We need the soft grip for the handles of a hand wire stripper, two per tool, so 100,000 a year. It goes over a flat metal tang. Measured from the tool's pivot, x along the tool and y outward, the tang runs from y 19 to 28.3 at x = 26 and from 29.4 to 34.2 at its end, x = 99. Its thickness falls from 8.8 to 6.4 mm over that length. Two saw-tooth rings, starting at x = 50 and 85, stand 0.4 mm proud.

A 12 mm coil spring sits against the tang's inner edge, centred on x = 20, and must stay clear. Hands squeeze with up to 300 N at the middle, a few hundred times a day, often with greasy fingers. The grip must not creep off.

TPE is soft in the hand and gives way to the tang's rings. The grip is injection moulded over a core that draws out of the mouth, which works because the bore tapers with the tang. The bore is 0.1 mm undersize on every side, so the grip sits tight and the rings sink in.

The mouth is cut at a slant: it starts near x = 20 on the outer edge, but only at 28 on the inner one, to leave room for the coil spring. The spring reaches x = 26, and at the tang's inner edge, y = 19, the slant has already come back to x = 26.75, which leaves a gap of about 0.75 mm. With the inner point of `GRIP_MOUTH` at x = 26.2, just past the spring, the slant would come back to x = 25.2 there and the lip would run about 0.8 mm into the spring. The body is 13 mm thick over most of its length and closes about 6.6 mm beyond the tang, so no metal end meets the palm.

Twenty grooves, 0.75 mm deep at 3.35 mm pitch, run across the outer edge for greasy fingers.

CAD program (FreeCAD, mm):

```python
"""Grip."""

import math
import FreeCAD as App
import Part
from FreeCAD import Vector

DRAFT, CORE_DRAFT = 1, 2
HANDLE_T = 9
SEAT = (20, 19)  # middle of the spring's seat
TANG_START, TANG_END, TANG_END_T = 26, 99, 6.4
TANG_OUT, TANG_IN = [(18.5, 27.7), (TANG_END, 34.2)], [(TANG_START, SEAT[1]), (TANG_END, 29.4)]
TANG_ANGLE = 6.5
GRIP = [(20, 16.8, 33.3, 13), (23, 16.8, 31.5, 13), (27, 16.8, 30.7, 13), (32, 17.1, 30.6, 13), (39, 17.8, 31.3, 13), (46, 18.7, 32.6, 13), (53, 19.6, 33.8, 13), (60, 20.5, 34, 13), (67, 21.5, 34, 13),
        (74, 22.6, 34.4, 12.8), (81, 23.7, 35, 12.6), (88, 25.1, 36.1, 12.4), (94, 26.7, 37.7, 12.2), (98.5, 28.4, 39.4, 12), (102, 30.2, 39.9, 11.6), (104.3, 32, 39.3, 10.4), (105.7, 34.2, 37.8, 7)]
GRIP_EDGE_R, GRIP_MOUTH, GRIP_SQUEEZE = 2.5, [(20.2, 29.5), (28, 17)], 0.1  # the mouth's slant clears the coil spring
GROOVES, GROOVE_START, GROOVE_PITCH, GROOVE_R, GROOVE_DEPTH, GROOVE_ARC = 20, 31.3, 3.35, 0.95, 0.75, 22


def tan(degrees):
    return math.tan(math.radians(degrees))


def tang_thickness(x):
    return HANDLE_T + (TANG_END_T - HANDLE_T) * (x - GRIP[0][0]) / (TANG_END - GRIP[0][0])


def between(points, x):
    (x0, y0), (x1, y1) = next((pair for pair in zip(points, points[1:]) if x <= pair[1][0]), points[-2:])
    return y0 + (y1 - y0) * (x - x0) / (x1 - x0)


def polygon(points):
    return Part.makePolygon(points + points[:1])


def loft(sections):
    return Part.makeLoft(sections, True, False, False, 8)


def grip_bore(start=GRIP[0][0] - 1):
    sections = []
    for x in (start, TANG_END):
        inner, outer = between(TANG_IN, x) + GRIP_SQUEEZE, between(TANG_OUT, x) - GRIP_SQUEEZE
        z = tang_thickness(x) / 2 - GRIP_SQUEEZE
        sections.append(polygon([Vector(x, inner, -z), Vector(x, outer, -z), Vector(x, outer, z), Vector(x, inner, z)]))
    return loft(sections)


def grip_section(x, inner, outer, thickness):
    z, radius = thickness / 2, min(GRIP_EDGE_R, (outer - inner) / 3)
    lean = z * tan(CORE_DRAFT)
    corners = [(inner, 0), (inner + lean, -z), (outer - lean, -z), (outer, 0), (outer - lean, z), (inner + lean, z)]
    corners = [Vector(x, *corner) for corner in corners]

    edges = []
    start = corners[0]
    for before, corner, after in zip(corners, corners[1:], corners[2:] + corners[:1]):
        if abs(corner.z) > z / 2:
            back, ahead = (before - corner).normalize(), (after - corner).normalize()
            half_angle = back.getAngle(ahead) / 2
            reach = radius / math.tan(half_angle)
            arc_start, arc_end = corner + back * reach, corner + ahead * reach
            arc_middle = corner + (back + ahead).normalize() * (radius / math.sin(half_angle) - radius)
            edges.append(Part.LineSegment(start, arc_start).toShape())
            edges.append(Part.Arc(arc_start, arc_middle, arc_end).toShape())
            start = arc_end
        else:
            edges.append(Part.LineSegment(start, corner).toShape())
            start = corner
    edges.append(Part.LineSegment(start, corners[0]).toShape())
    return Part.Wire(edges)


def make_grip():
    grip = loft([grip_section(*row) for row in GRIP])

    end = Part.makeBox(10, 60, 60, Vector(0, -30, -30))
    end = end.rotated(Vector(0, 0, 0), Vector(0, 0, 1), TANG_ANGLE)
    grip = grip.cut(end.translated(Vector(GRIP[-1][0] - 0.1, GRIP[-1][1], 0)))

    outline = [(GRIP_MOUTH[0][0], 40), GRIP_MOUTH[0], GRIP_MOUTH[1], (GRIP_MOUTH[1][0], 10), (10, 10), (10, 40)]
    mouth = polygon([Vector(x, y, 0) for x, y in outline])
    flared = mouth.makeOffset2D(HANDLE_T * tan(DRAFT), join=2)
    for z in (-HANDLE_T, HANDLE_T):
        half = loft([mouth, flared.translated(Vector(0, 0, z))])
        grip = grip.cut(half)

    back = [(row[0], row[2]) for row in GRIP]
    grooves = []
    for i in range(GROOVES):
        x = GROOVE_START + i * GROOVE_PITCH
        y = between(back, x) + GROOVE_R - GROOVE_DEPTH - GROOVE_ARC
        grooves.append(Part.makeTorus(GROOVE_ARC, GROOVE_R, Vector(x, y, 0), Vector(1, 0, 0)))
    grip = grip.cut(grooves)

    return grip.cut(grip_bore())


result = make_grip()
Part.show(result)
```
